Upper housing of a bench microcentrifuge, 3,000 a year. It surrounds the rotor and carries the controls. Positions are in mm from the rotor's axis (x right, y rear) and the bench (z).

- Lower housing: oval seam 243 x 250, centred at y -14, z 84, rising 19 degrees rearward.
- Support: shelves at z 56, M4 pillars at (±56, ±24).
- Guard: steel ring round the bowl, inside 190 at its widest, y -82 to 79.5, z 64 to 99.
- Rotor: 131 across, from z 67 up, but from z 77 within radius 38. Leave 7 beside it, 4 below. Motor: 57 across, needs 5.
- Lid: front edge at y -88.5; rubber stops at (±89.5, -64), 26 N each; 2 mm hook at (60, -63).
- Hinge ears: 106 over both, y 73; cooling air leaves between.
- Front: display 61 x 20.5, leaning 39 degrees; 27 mm knob at z 63.5; 9.2 mm keys at x ±26.5 and ±41.7; a 0.3 mm overlay glued round the keys on each side.
- Panel bracket: hangs from two 2.9 mm tapping screws, driven from below at (±46.5, -91), z 86.

A 50 mL spill must not reach the motor. Wiped with 70% ethanol.

This part has to be cover, splash bowl and control front at once. At 3,000 a year a mould pays, so it's injection-moulded in flame-retardant PC-ABS with 2.5 mm walls.

The bowl belongs to the shell, so there is no joint between them to leak. Its 73 mm radius leaves the rotor 7.4 mm. The 68 mm opening in its floor gives the motor 5.5 mm all round. A 10 mm collar round that opening dams a spill: π x (7.3² - 3.6²) x 1 = 127 mL, less the rounded corner, against the 50 mL asked.

Four screws pass through the bowl's floor into the pillars, so none show outside. Their holes lie below the collar's rim, so each screw needs a nylon washer under its head to keep a spill in. A ledge inside the lid's edge carries the rubber stops, each in a 3.5 mm hole through 4 mm of plastic.

The rear is cut open round the hinge ears for the air. The knob and key holes all open to the front, so one slide can form them.

The model, in FreeCAD:

```python
"""Upper shell."""

import FreeCAD as App
import Part
from FreeCAD import Vector
from math import acos, cos, degrees, radians, sin, tan

WALL = 2.5
SEAM_AT, SEAM_TILT, SEAM_R, OVAL = (0, -5, 83.7), 19, 121.5, 1.03  # the seam is an oval that rises to the rear
FLANK_R, CROWN_R, FLANK_LEAN = 98, 170, 21.5  # the dome's profile: two arcs
BASE_Z = 8
BASE_T = 6
FLOOR_Z = BASE_Z + BASE_T
AXIS_Y = 9  # the rotor's axis
DOOR_FRONT, DOOR_Z, DOOR_TILT, DOOR_CORNER, DOOR_GAP, LEDGE = -79.5, 113, 12.3, 7, 2.7, 5.5
DECK_Z, WELL_RISE = 83, 58
WELL = [80, 82.5, 91.5, 100, 98, 96.5, 94.5, 91, 86, 81, 78, 76.5, 76]  # radius at every 15 degrees from the front
BOWL_R, BOWL_CORNER, BOWL_HOLE, COLLAR_H = 73, 7, 68, 10  # a collar round the motor's air gap keeps 100 mL of a spill in the bowl
BUFFER_AT = (89.5, -55, 97.5)
BUFFER_D = 5.5
BUFFER_STEM = 3.5
BUFFER_GRIP = 4
DISPLAY_AT, DISPLAY_TILT, DISPLAY_W, DISPLAY_H = (0, -94.7, 92.5), 39, 61, 20.5
SEAT_AT = (33, -113.2, 64)
SEAT_NORMAL = (0.255, -0.93, 0.265)
KEY_D = 9.2
KEYS = [(26.5, 63.4, 9.5), (41.7, 64.4, 5)]  # x, z, height of the tactile switch
KNOB_Z = 63.5
KNOB_D = 27
KNOB_Y = -113.7
CARRIER_TAB = (46.5, -82, 86)
BOX_X = 50
STEEL_T = 2
RING_Z = 98
HOOK_X = 59
HOOK_SLOT = (5, 28)
PAWL_X = HOOK_X + STEEL_T / 2
POSTS, POST_H = [(x, y) for x in (-56, 56) for y in (-24, 24)], 40
SHELF_Z = FLOOR_Z + POST_H
BOWL_Z = SHELF_Z + STEEL_T + WALL
ORIGIN, X_AXIS, Z_AXIS = Vector(0, 0, 0), Vector(1, 0, 0), Vector(0, 0, 1)
SEAM = App.Placement(Vector(*SEAM_AT), App.Rotation(X_AXIS, SEAM_TILT))
DISPLAY = App.Placement(Vector(*DISPLAY_AT), App.Rotation(X_AXIS, 90 - DISPLAY_TILT))
SEAT = App.Placement(
    Vector(*SEAT_AT),
    App.Rotation(Vector(-SEAT_NORMAL[1], SEAT_NORMAL[0], 0), Vector(0, 0, 0), Vector(*SEAT_NORMAL), "ZXY"),
)
DRAFT = tan(radians(1))


def placed(shape, placement):
    return shape.transformed(placement.toMatrix())


def polygon(points):
    """A closed wire through (x, y, z) corners."""
    corners = [Vector(*p) for p in points]
    return Part.makePolygon(corners + corners[:1])


def turned(points):
    """A body of revolution about z from (r, z) corners."""
    return Part.Face(polygon([(r, 0, z) for r, z in points])).revolve(ORIGIN, Z_AXIS, 360)


def taper(d, z0, z1):
    """A boss or core pin of diameter d at z0, which widens toward z1 by its draft."""
    wide = d / 2 + 0.6 * DRAFT * abs(z1 - z0)
    return turned([(0, z0), (d / 2, z0), (wide, z1), (0, z1)])


def pilot(x, y, z, body):
    """The hole for a 2.9 tapping screw in a boss that hangs from a wall, cored up to that wall."""
    return taper(1.85, z + 25, z - 1).translated(Vector(x, y, 0)).common(body)


def block(x0, x1, y0, y1, z0, z1):
    return Part.makeBox(x1 - x0, y1 - y0, z1 - z0, Vector(x0, y0, z0))


def above(plane, offset=0):
    return placed(block(-250, 250, -250, 250, offset, 250), plane)


def both(shape):
    return [shape, Part.Compound([shape]).mirror(ORIGIN, X_AXIS).Solids[0]]


def dome(depth=0):
    flank_y = SEAM_R - FLANK_R * cos(radians(FLANK_LEAN))
    flank_z = -FLANK_R * sin(radians(FLANK_LEAN))
    knee = degrees(acos(flank_y / (CROWN_R - FLANK_R)))
    crown_z = flank_z - flank_y * tan(radians(knee))

    def arc(y, z, r, start, end):
        angles = [radians(a) for a in (start, (start + end) / 2, end)]
        return Part.Arc(*[Vector(0, y + r * cos(a), z + r * sin(a)) for a in angles]).toShape()

    flank = arc(flank_y, flank_z, FLANK_R - depth, 12 - depth, knee)
    crown = arc(0, crown_z, CROWN_R - depth, knee, 90)
    foot = flank.Vertexes[0].Point
    top = Vector(0, 0, crown_z + CROWN_R - depth)
    axis = Part.makeLine(top, Vector(0, 0, foot.z))
    floor = Part.makeLine(Vector(0, 0, foot.z), foot)
    body = Part.Face(Part.Wire([flank, crown, axis, floor])).revolve(ORIGIN, Z_AXIS, 360)
    stretch = App.Matrix()
    stretch.scale(1, OVAL, 1)
    return placed(body.transformGeometry(stretch), SEAM)


def door_room(gap=0):
    """What lies behind the door's front edge and above its sloping rim."""

    def rim(y):
        return y, DOOR_Z + y * tan(radians(DOOR_TILT)) - gap / cos(radians(DOOR_TILT))

    front = DOOR_FRONT - gap
    side = [rim(front), rim(150), (150, 190), (front - 2, 190)]
    room = Part.Face(polygon([(-150, y, z) for y, z in side])).extrude(Vector(300, 0, 0))
    corner = Vector(0, *rim(front))
    return room.makeFillet(DOOR_CORNER + gap, [e for e in room.Edges if e.CenterOfMass.distanceToPoint(corner) < 0.01])


def well_points(round_r, share, z):
    """Between a circle (share 0) and the outline of the well's mouth (share 1), at every 15 degrees from the rear."""
    radii = [round_r + (r - WELL[-1]) * share for r in WELL[::-1] + WELL[1:-1]]
    return [Vector(r * sin(radians(15 * k)), AXIS_Y + r * cos(radians(15 * k)), z) for k, r in enumerate(radii)]


def loop(points):
    curve = Part.BSplineCurve()
    curve.interpolate(Points=points, PeriodicFlag=True, Parameters=[float(k) for k in range(len(points) + 1)])
    return Part.Wire(curve.toShape())


def well(depth=0):
    heights = {a: WELL_RISE * (cos(radians(20)) - cos(radians(a))) for a in range(20, 119, 14)}
    sections = [
        loop(well_points(BOWL_R + 2 + depth + h * DRAFT, sin(radians(min(a, 90))), DECK_Z - depth + h))
        for a, h in heights.items()
    ]
    cove = Part.makeLoft(sections, True, False, False, 8)
    z, r = BOWL_Z - depth, BOWL_R + depth
    bowl = turned([(0, z), (r - 0.5, z), (r, DECK_Z + 3), (0, DECK_Z + 3)])
    bowl = bowl.makeFillet(BOWL_CORNER + depth, [e for e in bowl.Edges if e.BoundBox.ZMax < z + 0.01])
    return [cove, bowl.rotated(ORIGIN, Z_AXIS, 90).translated(Vector(0, AXIS_Y, 0))]


def display_recess(depth=0):
    w, h, rise = DISPLAY_W / 2 + 1, DISPLAY_H / 2 + 0.8 + depth / 2, 11
    floor = [(-w, -h, -depth), (w, -h, -depth), (w, h, -depth), (-w, h, -depth)]
    mouth = [(x, y, rise - depth) for x, y in ((-w - 130, -h - 19), (w + 130, -h - 19), (w + 130, h + 15), (-w - 130, h + 15))]
    return placed(Part.makeLoft([polygon(floor), polygon(mouth)], True, True), DISPLAY)


def overlay_outline(play=0):
    a, b = Vector(-17 - play, 11.6 + play, 0), Vector(-21 - play, -16.3 - play, 0)
    c, d = Vector(13.8 + play, -8.6 - play, 0), Vector(19.3 + play, 11.8 + play, 0)
    outline = Part.Wire([
        Part.Arc(a, Vector(-13.6 - play, -1, 0), b).toShape(),
        Part.Arc(b, Vector(-0.4, -12 - play, 0), c).toShape(),
        Part.Arc(c, Vector(17 + play, 0.6, 0), d).toShape(),
        Part.makeLine(d, a),
    ])
    # round the corners on a prism and take its top face
    film = Part.Face(outline).extrude(Vector(0, 0, -10))
    film = film.makeFillet(3, [e for e in film.Edges if abs(e.CenterOfMass.z + 5) < 0.01])
    return max(film.Faces, key=lambda f: f.CenterOfMass.z)


def hinge_opening():
    """The upper shell is open between the hinges, where the air leaves."""
    behind = block(-130, 130, 68, 140, 100, 180).common(above(SEAM, 3))

    def outline(z, grow):
        x, y = BOX_X + 5.5 + grow, 15 + grow
        return polygon([(-x, 77 - y, z), (x, 77 - y, z), (x, 77 + y, z), (-x, 77 + y, z)])

    notch = Part.makeLoft([outline(RING_Z - 3, 0), outline(RING_Z - 3 + 45, 45 * DRAFT)], True, True)
    return [behind, notch, block(-60, 60, 90, 140, 100, 180)]


def upper_body(depth=0):
    body = dome(depth).cut(door_room(DOOR_GAP + depth))
    body = body.fuse(dome(LEDGE + depth))
    body = body.common(above(SEAM, -depth))
    bowl = Part.makeCylinder(92 + depth, 80, Vector(0, AXIS_Y, 50 - depth))
    body = body.fuse(bowl.cut(above(SEAM, 1)))  # the bowl hangs below the seam
    for hollow in (*well(depth), display_recess(depth)):
        body = body.cut(hollow)
    if depth:
        for flat in both(placed(block(-40, 40, -40, 40, -depth, 10), SEAT)):
            body = body.cut(flat)  # flat behind the keys
    return body


def front_openings():
    """Knob hole in its dish, key holes and the overlays' seats."""
    face = App.Placement(Vector(0, KNOB_Y + 10, 0), App.Rotation(X_AXIS, 90))
    keys = [placed(taper(KEY_D + 0.4, 0, 25).translated(Vector(s * x, z, 0)), face) for x, z, _ in KEYS for s in (-1, 1)]
    dish = turned([(0, 0), (KNOB_D / 2 - 1, 0), (KNOB_D / 2 + 11, 5.5), (0, 5.5)])
    dish = dish.rotated(ORIGIN, X_AXIS, 74).translated(Vector(0, -117.8, KNOB_Z - 0.3))
    seats = both(placed(overlay_outline(0.3), SEAT).extrude(Vector(0, -9, 0)))
    knob = taper(KNOB_D + 0.8, 0, 25).rotated(ORIGIN, Z_AXIS, 45).translated(Vector(0, KNOB_Z, 0))
    return [placed(knob, face), dish, *seats, *keys]


def display_window():
    return placed(block(-DISPLAY_W / 2, DISPLAY_W / 2, -DISPLAY_H / 2, DISPLAY_H / 2, -WALL - 1, 1), DISPLAY)


def hook_slot():
    w, h = HOOK_SLOT[0] / 2 - 1, HOOK_SLOT[1] / 2 - 1

    def outline(z, grow):
        arcs = [
            Part.makeCircle(1 + grow, Vector(PAWL_X + x, -54 + y, z), Z_AXIS, 90 * k, 90 * k + 90)
            for k, (x, y) in enumerate([(w, h), (-w, h), (-w, -h), (w, -h)])
        ]
        lines = [Part.makeLine(arcs[k - 1].Vertexes[1].Point, arcs[k].Vertexes[0].Point) for k in range(4)]
        return Part.Wire([e for pair in zip(lines, arcs) for e in pair])

    return Part.makeLoft([outline(DECK_Z - 4, 0), outline(DECK_Z - 4 + 35, 35 * DRAFT)], True, True)


def motor_hole():
    return taper(BOWL_HOLE, BOWL_Z - WALL - 1, BOWL_Z + COLLAR_H + 1).translated(Vector(0, AXIS_Y, 0))


def buffer_seats():
    seat = turned([(0, -8), (BUFFER_STEM / 2, -8), (BUFFER_STEM / 2, 0), (BUFFER_D / 2 + 0.2, 0), (BUFFER_D / 2 + 0.3, 3), (0, 3)])
    return both(seat.translated(Vector(*BUFFER_AT)))


def make_upper_shell():
    x, y, z = CARRIER_TAB
    shell = upper_body().cut(upper_body(WALL))
    tab_room, pilot_room = upper_body(WALL / 2), upper_body(WALL - 0.3)
    for side in (-1, 1):
        shell = shell.fuse(taper(6, z, z + 30).translated(Vector(side * x, y, 0)).common(tab_room))
        shell = shell.cut(pilot(side * x, y, z, pilot_room))
    for boss in both(taper(BUFFER_STEM + 3, -BUFFER_GRIP, -0.1).translated(Vector(*BUFFER_AT))):
        shell = shell.fuse(boss)
    shell = shell.fuse(taper(BOWL_HOLE + 4.4, BOWL_Z + COLLAR_H, BOWL_Z - 1).translated(Vector(0, AXIS_Y, 0)))
    for opening in (*hinge_opening(), *front_openings(), display_window(), hook_slot(), motor_hole(), *buffer_seats()):
        shell = shell.cut(opening)
    for px, py in POSTS:
        shell = shell.cut(Part.makeCylinder(2.25, 10, Vector(px, AXIS_Y + py, BOWL_Z - 5)))
    return shell


result = make_upper_shell()
Part.show(result)
```
